- Carries the long drag chain beside a plasma table, with the cables that lead to it and an emergency stop at its front end.
- Datum: table middle, rear positive. Three arms support it at −1788, −143 and 1788, each with two M4 screws 50 apart.
- Chain: 73 wide; fixed end at 950 on two M6 screws 40 apart. It rolls forward to about −1640, lying on the tray.
- Two 2 mm side guides stand along the chain from −600 to 1400, stitch-welded along the top of the tray's walls, with 3.5 mm of play each side.
- Two glide bars, 12 wide, lie behind the fixed end to 1570, on M6 screws.
- Cables and torch lead are tied behind the chain's fixed end.
- Stop box: outer side, at −1660, two M4 screws 48 apart; its cable runs to the rear.
- Load: about 5 kg a metre.
- Made 100 times a year.

A long, straight trough with a flat floor is what the chain needs, so the tray is a channel, 90 × 20, folded from 3 mm S235 sheet, since no common stock channel is so wide and low. It is then drilled and tapped, and powder coated once the side guides are welded in.

The sheet is bent at an inside radius of 3. A guide that reached down to the floor would stand 3 mm off the wall and leave the chain only 0.5 mm of play there, so the guides' designer is asked to cut their lower edges back 3 mm; the rest of each guide stays where it is. The glide bars reach 0.5 mm into the bends, which rise only 0.04 mm there.

The width adds up from the chain: 73, twice 3.5 of play, two guides of 2 and two walls of 3 make 90. At 3630 long it reaches 27 mm past the outer arms.

The screws over the arms are countersunk, since the chain lies on the middle pair and would catch on raised heads.

The 20 mm walls stiffen the floor and give the stop box and its cable ties a face to screw to. The box sits 128 mm from the front arm, so a hand on the button hardly moves the tray.

The section has I = 10 000 mm⁴. With its own weight the load is 0.077 N/mm. Even if it were hinged at the middle arm, the longer span would sag under 7 mm, which a chain lying on the floor can follow.

CAD program (FreeCAD, mm):

```python
"""Y tray. x runs to the rear from the table's middle, y to the tray's outer side (BACK in this program), and z up from its underside."""

import FreeCAD as App
import Part
from FreeCAD import Vector

BACK, UP = Vector(0, 1, 0), Vector(0, 0, 1)
SIDES = (-1, 1)
CLEAR = {3: 3.4, 4: 4.5, 5: 5.5, 6: 6.6, 8: 9, 10: 11}  # ISO 273 medium clearance holes
COUNTERSINK = {4: 9, 6: 13.5}
STATION_HOLES = (-24, 24)
FRAME_L = 3660
HALF_L = FRAME_L / 2
BOLT_IN = (42, 143)  # the arms hang on bolts of the table's legs, so far in from a leg's corner
CHAIN_END = 40
CHAIN_HOLE = 20
LEAD_LANE = 21
CABLE_LANE = -8
TRAY_W, TRAY_H, TRAY_T = 90, 20, 3
BEND_R = TRAY_T  # inside radius: the sheet is bent at one thickness
Y_TRAY_L = 3630
FENCE_T = 2
GLIDE_L = 600
GLIDE_W = 12
GLIDE_SCREWS = (-250, 0, 250)
TRAY_SCREW = 25
Y_CHAIN_FIXED = 930
GLIDES_AT = [(Y_CHAIN_FIXED + CHAIN_END + GLIDE_L / 2, s * (TRAY_W / 2 - TRAY_T - FENCE_T - GLIDE_W / 2 - 0.5)) for s in SIDES]
ARM_Y = (BOLT_IN[0] - HALF_L, -BOLT_IN[1], HALF_L - BOLT_IN[0])
TRAY_TIES, STOP_TIES = {"y": (1380, 1760), "x": (-800, -350)}, range(-1440, 1500, 575)  # along the trays
FRONT_STOP = (-1660, TRAY_W / 2, 11.5)


def hole(radius, point, way=UP):
    """A cutter through the tray's thickness, from a point on a face that looks along way."""
    return Part.makeCylinder(radius, TRAY_T + 2, point + way, way * -1)


def both_halves(corners):
    """The corners of a shape that is symmetric about x = 0, from those of its right half."""
    return [*corners, *[(-c[0], *c[1:]) for c in reversed(corners)]]


def tray(axis, length, supports, chain_end):
    """A channel along x on z = 0, countersunk over its supports, drilled for the chain's fixed end and tapped for the ties' cradles."""
    corners = both_halves([(TRAY_W / 2, 0), (TRAY_W / 2, TRAY_H), (TRAY_W / 2 - TRAY_T, TRAY_H), (TRAY_W / 2 - TRAY_T, TRAY_T)])
    points = [Vector(-length / 2, y, z) for y, z in corners]
    profile = Part.Face(Part.makePolygon(points + points[:1]))
    channel = profile.extrude(Vector(length, 0, 0))
    for bend, y, z in ((BEND_R, TRAY_W / 2 - TRAY_T, TRAY_T), (BEND_R + TRAY_T, TRAY_W / 2, 0)):  # inside and outside of the two bends
        middles = [Vector(0, s * y, z) for s in SIDES]
        edges = [edge for edge in channel.Edges if any((edge.CenterOfMass - middle).Length < 0.01 for middle in middles)]
        channel = channel.makeFillet(bend, edges)

    cutters = []
    radius, sink_radius = CLEAR[4] / 2, COUNTERSINK[4] / 2
    for point in [Vector(x, s * TRAY_SCREW, TRAY_T) for x in supports for s in SIDES]:
        cutters.append(hole(radius, point))
        cutters.append(Part.makeCone(sink_radius, radius, sink_radius - radius, point, UP * -1))
    cutters += [hole(CLEAR[6] / 2, Vector(chain_end, s * CHAIN_HOLE, TRAY_T)) for s in SIDES]
    cutters += [hole(4 / 2, Vector(x, lane, TRAY_T)) for x in TRAY_TIES[axis] for lane in (LEAD_LANE, CABLE_LANE)]
    return channel.cut(cutters)


x, y, z = FRONT_STOP
channel = tray("y", Y_TRAY_L, ARM_Y, Y_CHAIN_FIXED + CHAIN_END / 2)
cutters = [hole(CLEAR[6] / 2, Vector(gx + u, gy, TRAY_T)) for gx, gy in GLIDES_AT for u in GLIDE_SCREWS]
cutters += [hole(CLEAR[4] / 2, Vector(x + u, y, z), BACK) for u in STATION_HOLES]  # for the stop box's screws
cutters += [hole(4 / 2, Vector(u, y, z), BACK) for u in STOP_TIES]  # tapped for its cable's ties

result = channel.cut(cutters)
Part.show(result)
```
